Design the fork for a roller that presses against a sewer pipe's crown, at the end of a folding steel lever. Datum: the point on the lever's top face straight below the roller's axis.

- Roller: axis 19 mm up, 33 mm over its tyre, 10 mm wide over its bush.
- Its pin is a shoulder screw: shoulder 6 x 18, M5 thread, head 10 mm across and 3 mm high. The head should not stand out.
- The lever is 4 mm thick here, with a 10.4 mm slot that begins 21 mm ahead of the datum.
- It has two M4 threads 26 mm ahead, ±8.5 mm, and two countersunk M4 holes from below, 4 mm ahead, ±10 mm.
- Worst load on the roller: 940 N forward along the lever, together with 550 N down onto it.
- Wet and gritty; 60 a year.

The forward push acts 19 mm above the lever, and tends to tip the fork about its front edge. Screws at the front alone would sit close to that edge, so two more come up from below near the roller and hold the rear down.

I mill the fork from stainless 303 bar. It is 28 mm wide with a 10.4 mm slot, which leaves two cheeks of 8.8 mm and gives the roller's bush 0.4 mm of play. A 7 mm foot runs forward to the front screws. Their heads sink to 2 mm above the lever, so an M4 x 6 uses the lever's full 4 mm of thread.

The pin goes in from one side, with its head sunk flush. Its shoulder stops against a step in the far cheek, where the M5 thread begins. Tightening it therefore doesn't squeeze the cheeks onto the roller. The slot clears the tyre by 4.5 mm at the front.

The model, in FreeCAD:

```python
"""Roller fork. The brief's datum lies at (328, 0, 51); x points rearward, and z up from the lever."""

import FreeCAD as App
import Part
from FreeCAD import Vector
from math import sqrt

NEAR, FAR = -1, 1
SIDES = (NEAR, FAR)
PITCH = {2: 0.4, 2.5: 0.45, 3: 0.5, 4: 0.7, 5: 0.8, 6: 1, 8: 1.25, 14: 2}
CLEAR = {2: 2.4, 2.5: 2.9, 3: 3.4, 4: 4.5, 5: 5.5, 6: 6.6, 8: 9}
COUNTERBORE = {3: 6.5, 4: 8, 5: 9.5, 6: 11}
HALF_H = 51
ROLLER, ROLLER_FORK_X, ROLLER_FORK_W, ROLLER_SCREWS, ROLLER_SLOT = (328, 70), 297, 14, (302, 8.5), (307, 10.4)
UNDER_SCREWS, UNDER_TAP = (324, 10), 7.5  # two screws from below keep the fork from being prised up
ROLLER_HEAD, ROLLER_SHOULDER = (10, 3), 18
ROLLER_SCREW_SEAT = HALF_H + 2


def blank():
    """The fork's side profile across its full width, with the inward corners rounded."""
    x, z = ROLLER
    y, r = -ROLLER_FORK_W, 18 / 2
    centre = Vector(x, y, z)
    knee = Vector(x - 16, y, HALF_H + 7)
    slope = (Vector(x - 6, y, z + 2) - knee).normalize()

    # where the round end meets the sloping and the upright flank
    along = (centre - knee).dot(slope)
    aside = (centre - knee).cross(slope).Length
    left = knee + slope * (along - sqrt(r**2 - aside**2))
    right = Vector(x + 4, y, z - sqrt(r**2 - 4**2))

    arc = Part.Arc(right, Vector(x, y, z + r), left).toShape()
    flanks = Part.makePolygon([
        left,
        knee,
        Vector(ROLLER_FORK_X, y, HALF_H + 7),
        Vector(ROLLER_FORK_X, y, HALF_H),
        Vector(x + 4, y, HALF_H),
        right,
    ])
    body = Part.Face(Part.Wire([arc] + flanks.Edges)).extrude(Vector(0, 2 * ROLLER_FORK_W, 0))
    inward = [
        e for e in body.Edges
        if e.BoundBox.YLength > ROLLER_FORK_W
        and e.CenterOfMass.x > ROLLER_FORK_X + 1
        and e.CenterOfMass.z > HALF_H + 1
    ]
    return body.makeFillet(3.5, inward)


def slot(u0, u1, width, start, end):
    """An upright slot along x, round at u0 and open at u1."""
    r = width / 2
    a, b = Vector(u0 + r, -r, start), Vector(u0 + r, r, start)
    sides = Part.makePolygon([a, Vector(u1, -r, start), Vector(u1, r, start), b])
    arc = Part.Arc(b, Vector(u0, 0, start), a).toShape()
    return Part.Face(Part.Wire(sides.Edges + [arc])).extrude(Vector(0, 0, end - start))


def drill(part, places, way, *steps):
    """Stepped holes, (diameter, depth) from the mouth along `way`."""
    for place in places:
        for d, depth in steps:
            part = part.cut(Part.makeCylinder(d / 2, depth, place, way))
    return part


def tap(part, places, way, d, depth):
    """Blind threads, with their tap drill two and a half pitches deeper."""
    pitch = PITCH[d]
    return drill(part, places, way, (d, depth), (round((d - pitch) * 20) / 20, depth + 2.5 * pitch))


def make_roller_fork():
    (x, z), (head, high) = ROLLER, ROLLER_HEAD
    up, down, across = Vector(0, 0, 1), Vector(0, 0, -1), Vector(0, 1, 0)
    fork = blank()
    fork = fork.cut(slot(ROLLER_SLOT[0], x + 30, ROLLER_SLOT[1], HALF_H, z + 10))
    fork = tap(fork, [Vector(UNDER_SCREWS[0], way * UNDER_SCREWS[1], HALF_H) for way in SIDES], up, 4, UNDER_TAP)
    fork = drill(fork, [Vector(ROLLER_SCREWS[0], way * ROLLER_SCREWS[1], HALF_H + 7) for way in SIDES], down, (COUNTERBORE[4] - 0.4, HALF_H + 7 - ROLLER_SCREW_SEAT), (CLEAR[4], 7))
    fork = drill(fork, [Vector(x, -ROLLER_FORK_W, z)], across, (head + 0.5, high + 0.2), (6, high + ROLLER_SHOULDER), (5, 2 * ROLLER_FORK_W))
    return fork


result = make_roller_fork()
Part.show(result)
```
